In a tube cutter's clamp, a cage turns 29 degrees inside two end discs and so moves three wheel carriers in or out together. This is the rear disc; it also carries the drum's rear end. Angles are about its centre, anticlockwise as seen from the cage.

- Carrier pins: 10 mm, guided radially by the cage. They must move between radii of 92.8 and 125.3 mm over the 29 degrees. At radius 103.3 mm they stand at 90, 210 and 330 degrees. Up to 280 N each from clamping.
- The cage's bush, 115.85 mm across, turns in the centre with up to 900 N.
- The cage's own end disc runs 2 mm inside this one, with a rim from radius 121 to 143 mm. Its end play must be taken out.
- Three tie rods at radius 155, at 100, 220 and 340 degrees: 9.96 mm spigots 2.5 long, M6 countersunk screws from outside.
- Three grooved rollers, axes at radius 182. Their 90 degree grooves would meet in a point 13 mm from the roller's axis. They take 200 N of thrust.
- Outside: a cable spool on three M4 screws at radius 68, from 95 degrees, and a stop on M6 at radius 103, 185 degrees.
- Two 15 mm cable bushes pass at radius 89, at 155 and 275 degrees.

All the features lie in one plane, so a disc of 6 mm S235 is laser cut, and the faces that run are then milled: rim, bore and slots.

The rim is 336 mm across. A 2 mm bevel on both edges leaves a 2 mm land, and the bevels seat on the roller grooves and hold the disc endways.

Each pin slot is 10.1 mm wide. Its working part is straight, at 30 degrees to the tangent where the pin is at 103.3 mm. That gives the 32.5 mm of travel in 29 degrees, with 2 mm or more to spare at each end; a curved tail follows. A pin touches the straight flank along a line 6 mm long. At 280 N the peak pressure there is 0.418 x √(280 x 210 000 / (6 x 5)) = 585 MPa, above the 1.8 x 235 = 420 MPa at which S235 starts to yield under such a contact. So the flanks bed in, but the strip is only 0.1 mm wide, which on a pin of 5 mm radius is 0.1² / (8 x 5) = 0.0003 mm deep: too little to shift a wheel. The pins slide under this load, so the slots need grease.

The 116 mm bore leaves the bush 0.15 mm of play. Tie holes are 10 mm, countersunk outside. Three curved windows save weight and let the cable bushes through. Three M6 holes at radius 132 take tipped screws that bear on the cage and remove its end play.

CAD program (CadQuery, mm):

```python
"""Rear cam disc. Its outer face lies on z = 0, and the cage is on the +z side."""

from math import cos, radians, sin
import cadquery as cq


def polar(radius, angle):
    return (radius * cos(radians(angle)), radius * sin(radians(angle)))


def thirds(radius, angle):
    return [polar(radius, angle + 120 * k) for k in range(3)]


SINK = {3: 6.8, 4: 9.0, 5: 11.3, 6: 13.5}  # countersinks for ISO 10642
PLATE = 6
SPOKE_ANGLE = 90
CAM_R = 168
CAM_TIE_R = 155
CAM_TIE_ANGLE = 100
SPIGOT_D = 10
CAM_TIES = thirds(CAM_TIE_R, CAM_TIE_ANGLE)
BUSH_D = 116
WINDOW_R = 121
CAM_WINDOW = [(70, 192), (86, 141), (WINDOW_R, 100), (WINDOW_R, 164), (95, 181)]  # radius, angle
RIM_BEVEL = 2  # the rear cam runs in V rollers, which leave it no end play
TUBE_D = 40
WHEEL_D = 100
SQUEEZE = 0.7
AXLE_R = TUBE_D / 2 + WHEEL_D / 2 - SQUEEZE
PIN_D = 10
PIN_V = 34
PIN_R = AXLE_R + PIN_V
SCROLL_SLOPE, SCROLL_WIDTH, SCROLL_TAIL = 30, PIN_D + 0.1, polar(75, SPOKE_ANGLE + 41)  # a straight working flank, and a curved tail
SCROLL_WAY = polar(1, SCROLL_SLOPE)
SCROLL_FLANK = (39, -29)
SCROLL_ENDS = [(along * SCROLL_WAY[0], PIN_R + along * SCROLL_WAY[1]) for along in SCROLL_FLANK]
GIB = 6
CAM_GIBS = thirds(132, 136)
DOG_R = 103
DOG_ANGLE = 185
DOG_AT = polar(DOG_R, DOG_ANGLE)
SPOOL_SCREWS = thirds(68, 95)


def through(part, points, diameter):
    return part.faces(">Z").workplane(origin=(0, 0, 0)).pushPoints(points).hole(diameter)


def tie_seats(part, points):
    """Reamed for the spigots, and countersunk on the outer face."""
    outer = cq.Workplane(cq.Plane(origin=(0, 0, 0), xDir=(1, 0, 0), normal=(0, 0, -1)))
    return (
        part.copyWorkplane(outer)
        .pushPoints([(x, -y) for x, y in points])
        .cskHole(SPIGOT_D, SINK[6], 90)
    )


def cam_disc():
    tip, belly, heel, back, flank = (polar(*p) for p in CAM_WINDOW)
    window = (
        cq.Workplane("XY")
        .moveTo(*tip)
        .threePointArc(belly, heel)
        .threePointArc(polar(WINDOW_R, (CAM_WINDOW[2][1] + CAM_WINDOW[3][1]) / 2), back)
        .threePointArc(flank, tip)
        .close()
        .extrude(PLATE)
        .edges("|Z")
        .fillet(5)
    )
    slot = (
        cq.Workplane("XY")
        .moveTo(*SCROLL_ENDS[0])
        .lineTo(*SCROLL_ENDS[1])
        .tangentArcPoint(SCROLL_TAIL, relative=False)
        .offset2D(SCROLL_WIDTH / 2)
        .extrude(PLATE)
    )
    part = cq.Workplane("XY").circle(CAM_R).extrude(PLATE).edges("%CIRCLE").chamfer(RIM_BEVEL)
    for angle in (0, 120, 240):
        part = part.cut(window.rotate((0, 0, 0), (0, 0, 1), angle))
        part = part.cut(slot.rotate((0, 0, 0), (0, 0, 1), angle))
    part = through(part, [(0, 0)], BUSH_D)
    part = tie_seats(part, CAM_TIES)
    return through(part, CAM_GIBS, GIB)


REAR_CAM_THREADS = [(4, SPOOL_SCREWS), (6, [DOG_AT])]

result = cam_disc()
for size, points in REAR_CAM_THREADS:
    result = through(result, points, size)
```
